Wanted: one coil of a motor winding that supports itself without iron. Thirteen of them in a ring form one unbroken wire, and 130,000 are needed a year. Positions run rearward from the mounting face.
- Magnet inside the coil: 26 mm across, two poles, from 10 to 48 mm. Keep 0.4 mm of air.
- A second, parallel winding takes all room beyond 28.8 mm diameter.
- Front flange: full width up to 5.5 mm, then 26 mm across up to 10 mm. A plastic rim, 26.76 mm across, carries the winding from 48.7 to 52.6 mm.
- Each end is soldered to a copper segment at 53.2 mm, 10.4 mm from the axis; segments are 27.7° apart.
- 24 V and about 8,000 rpm unloaded. The ring has two parallel paths, and a turn spanning half the circle links about 0.85 mWb.
- The two windings share 7 A lasting, at up to 150 °C.

Speed sets the turns. With eight per coil, half of the ring's 104 are in series: 52 × 2 × 0.85 mWb / π = 0.028 V s, or about 8,100 rpm at 24 V before friction. Seven turns would give some 9,300 rpm, nine about 7,200.

The room from 26.8 to 28.8 mm takes two layers of wire 0.5 mm over its coating, with 0.45 mm of copper. Each of four paths carries 1.75 A, or 11 A/mm². The coating is a class F enamel that bonds in the bake.

Every turn is a hexagon spanning half the circle, one half in the lower layer and the other in the upper, so turns lie like roof tiles and never cross within a layer. The pointed ends are 16.6 mm high. At that slope neighbouring wires lie 0.50 to 0.51 mm apart, just enough for 0.5 mm wire; flatter ends would make them collide. The wire is wound on a mandrel, pressed flat and rolled up. Half a tap loop at each end bends in to its segment.

CAD program (CadQuery, mm):

```python
"""Inner winding coil."""

import math
import cadquery as cq

SEGMENTS, TURNS = 13, 8
WIRE = 0.5
SEGMENT_PITCH = 360 / SEGMENTS
CUP_BORE, CUP_FRONT = 26.8, 6.3
SLANT = 16.6  # the height of a turn's pointed ends, at which its neighbours touch it
CORNER, FOLD = 0.6, 0.1  # what each bend takes of a side, and what the fold into the other layer takes off each point
RISER_FACE = 53.2
TAP_LEVEL, TAP_R = RISER_FACE + WIRE / 2, 10.4
INNER_COIL = dict(radius=(CUP_BORE + WIRE) / 2, rear=52.9, loop=0.55)


def polar(radius, angle, z=0):
    return cq.Vector(radius * math.cos(math.radians(angle)), radius * math.sin(math.radians(angle)), z)


def arcs_through(stations):
    """A wire's centre line: two tangent arcs, or a straight, from each station (point, direction) to the next."""
    arcs = []
    for (start, leaving), (end, arriving) in zip(stations, stations[1:]):
        chord, spread = end - start, 2 * (1 - leaving.dot(arriving))
        if spread < 1e-9:
            arcs.append(cq.Edge.makeLine(start, end))
            continue
        along = chord.dot(leaving + arriving)
        arm = chord.dot(chord) / (math.sqrt(along**2 + spread * chord.dot(chord)) + along)
        middle = (start + end + (leaving - arriving) * arm) / 2
        arcs.append(cq.Edge.makeTangentArc(start, leaving, middle))
        arcs.append(cq.Edge.makeTangentArc(middle, arcs[-1].tangentAt(1), end))
    return arcs


def coil_path(radius, rear, loop):
    """Eight turns, from the tip of one tap loop to the tip of the next, where the wire runs on unbroken into the next coil.

    The wire is wound turn beside turn on a six-sided mandrel, drawn off, pressed flat and rolled up. So each turn is a hexagon that lies on
    the one before like a roof tile, with one half in the lower layer and the other in the upper. No turn passes through another."""
    pitch = SEGMENT_PITCH / TURNS

    def side(r, start, end):
        """Stations along one side of a hexagon, between two corners (angle, z)."""
        across, rise = r * math.radians(end[0] - start[0]), end[1] - start[1]
        bend = CORNER / math.hypot(across, rise)
        places = [(start[0] + (end[0] - start[0]) * t, start[1] + rise * t) for t in ((bend, 0.5, 1 - bend) if across else (bend, 1 - bend))]
        return [(polar(r, angle, z), polar(across, angle + 90, rise).normalized()) for angle, z in places]

    def tap(r, riser, hand):
        """Half a loop, bent in from the cup's edge to lie on a riser; hand is 1 where the wire arrives, and -1 where it leaves."""
        angle = riser + hand * (TAP_LEVEL - rear) * 90 / SLANT
        return [(polar(r - CORNER, angle, TAP_LEVEL), polar(-hand, angle)),
                (polar(TAP_R, riser, TAP_LEVEL) + polar(loop * hand, riser + 90), polar(-hand, riser)),
                (polar(TAP_R - loop, riser, TAP_LEVEL), polar(-1, riser + 90))][::hand]

    stations = tap(radius, 0, -1)
    for turn in range(TURNS):
        tip = turn * pitch
        out, back = tip + pitch / 4 + 90, tip + pitch * 3 / 4 - 90
        corners = [(tip, rear), (out, rear - SLANT), (out, CUP_FRONT + SLANT), (tip + pitch / 2, CUP_FRONT),
                   (back, CUP_FRONT + SLANT), (back, rear - SLANT), (tip + pitch, rear)]
        for layer, (angle, z), inward in ((0, corners[3], 1), (1, corners[6], -1)):
            for k in range(3 * layer, 3 * layer + 3):
                stations += side(radius + WIRE * layer, corners[k], corners[k + 1])
            stations.append((polar(radius + WIRE / 2, angle, z + inward * FOLD), polar(inward, angle - 45)))
    return arcs_through(stations[:-1] + tap(radius + WIRE, SEGMENT_PITCH, 1))


def coil(**sizes):
    path = coil_path(**sizes)
    start = cq.Plane(origin=path[0].startPoint(), normal=path[0].tangentAt(0))
    return cq.Workplane(start).circle(WIRE / 2).sweep(cq.Wire.assembleEdges(path), transition="transformed")


result = coil(**INNER_COIL)
```
